- Keeps rain out of a lantern's chimney and passes on the pull when the user raises the chimney by a ring.
- Datum: the chimney's axis, and the sill of its four exhaust windows.
- Chimney: four posts at 25 mm radius, equally spaced, with windows 12.8 mm high between them. Each post ends in a bendable tab 8.8 mm wide and 0.38 mm thick.
- Exhaust: at least 1,100 mm² must stay open for the gas.
- Ring holder: a sheet staple, 17 mm wide, stands on the centre. Its two 0.38 mm legs are 3.6 mm apart between centres and are bent over underneath.
- Pull: 20 N upward on the ring.
- Estimated 200 °C, wind-driven rain, bare fingers near the edge.
- Yearly need: 200,000.

Rain from the side is the hard case, so the cap reaches well past the posts and its edge comes down over the windows. It is 70 mm across, and its rim hangs 5.5 mm above the sill. Rain slanting up to about 55° from vertical is caught.

The rim's inner edge is at 32 mm radius. The ring-shaped gap to the posts is π × (32² − 25²) = 1,250 mm², so the gas still gets out. Rolling the rim inward also hides the cut edge from fingers and stiffens the thin sheet.

The top slopes at 17° to shed water, with a small flat in the middle for the ring holder. Four slots, 9.4 x 2.4 mm, take the chimney's tabs, so a 20 N pull puts 5 N on each. Two slots of 17.4 x 0.8 mm take the staple. Twelve 1.2 mm holes lie round the edge.

It is 0.38 mm DC01 steel: one draw, piercing, rolling and tinning. Tin melts at 232 °C, so the temperature needs a test.

The part in FreeCAD (millimetres):

```python
"""Top cap, on the chimney's axis. z = 0 is the underside of its rim, 5.5 mm above the windows' sill."""

import FreeCAD as App
import Part
from FreeCAD import Vector
from math import cos, radians, sin, tan

T = 0.38
POSTS = 4
CAP_H = 12
CAP_R = 35
CAP_FLAT = 11
CAP_SLOPE = tan(radians(17))
CAP = [(0, CAP_H, 0), (CAP_FLAT, CAP_H, 10), (CAP_R, CAP_H - (CAP_R - CAP_FLAT) * CAP_SLOPE, 2.6)]
CAP_RIM = [(CAP_R, 0, 2.2), (CAP_R - 3, 0, 0)]
TAB_SLOT_R, TAB_SLOT = 23.9, (2.4, 9.4)
DRAINS, DRAIN_D, DRAIN_AT, DRAIN_LEAN, DRAIN_TURN = 12, 1.2, (34.2, 0, 4.4), 50, 11
RING_D = 2.4
CLIP_W = 17
CLIP_R = RING_D / 2 + 0.4
CLIP_SLOT_Y, CLIP_SLOT = CLIP_R + T / 2, (CLIP_W + 0.4, 0.8)


def point(row):
    return Vector(row[0], 0, row[1])


def line(rows):
    """Straights and arcs through the rows, closed."""
    edges = []
    last = point(rows[0])
    for before, row, after in zip(rows, rows[1:], rows[2:] + rows[:1]):
        corner, bend = point(row), row[2]
        if not bend:
            edges.append(Part.LineSegment(last, corner).toShape())
            last = corner
            continue
        a = (corner - point(before)).normalize()
        b = (point(after) - corner).normalize()
        half = a.getAngle(b) / 2
        start = corner - a * (bend * tan(half))
        middle = corner + (b - a).normalize() * (bend / cos(half) - bend)
        end = corner + b * (bend * tan(half))
        edges.append(Part.LineSegment(last, start).toShape())
        edges.append(Part.Arc(start, middle, end).toShape())
        last = end
    edges.append(Part.LineSegment(last, point(rows[0])).toShape())
    return Part.Wire(edges)


def beside(rows, step):
    """The rows moved by step to their left."""
    ways = [(point(b) - point(a)).normalize() for a, b in zip(rows, rows[1:])]
    moved = []
    for (x, z, bend), a, b in zip(rows, ways[:1] + ways, ways + ways[-1:]):
        mitre = (a + b) * (step / (1 + a.dot(b)))
        moved.append((x - mitre.z, z + mitre.x, bend and max(bend - step if a.cross(b).y < 0 else bend + step, 0)))
    return moved


def section(rows, thickness=-T):
    """Sheet along the rows: to their right, or to their left if the thickness is positive."""
    return Part.Face(line(rows + beside(rows, thickness)[::-1]))


def shell(rows, thickness=-T):
    """A round piece of sheet."""
    return section(rows, thickness).revolve(Vector(0, 0, 0), Vector(0, 0, 1), 360)


def ring_of(count, start=0):
    return [start + k * 360 / count for k in range(count)]


def slot(size, x, y):
    length, width = size
    return Part.makeBox(length, width, CAP_H, Vector(x - length / 2, y - width / 2, 0))


tab_slot = slot(TAB_SLOT, TAB_SLOT_R, 0)
tab_slots = [tab_slot.rotated(Vector(0, 0, 0), Vector(0, 0, 1), turn) for turn in ring_of(POSTS)]
clip_slots = [slot(CLIP_SLOT, 0, y) for y in (-CLIP_SLOT_Y, CLIP_SLOT_Y)]
drain_axis = Vector(sin(radians(DRAIN_LEAN)), 0, cos(radians(DRAIN_LEAN)))
drain = Part.makeCylinder(DRAIN_D / 2, 2, Vector(*DRAIN_AT) - drain_axis, drain_axis)

cap = shell(CAP + CAP_RIM).cut(tab_slots + clip_slots)
for turn in ring_of(DRAINS, DRAIN_TURN):
    cap = cap.cut(drain.rotated(Vector(0, 0, 0), Vector(0, 0, 1), turn))

result = cap.removeSplitter()
Part.show(result)
```
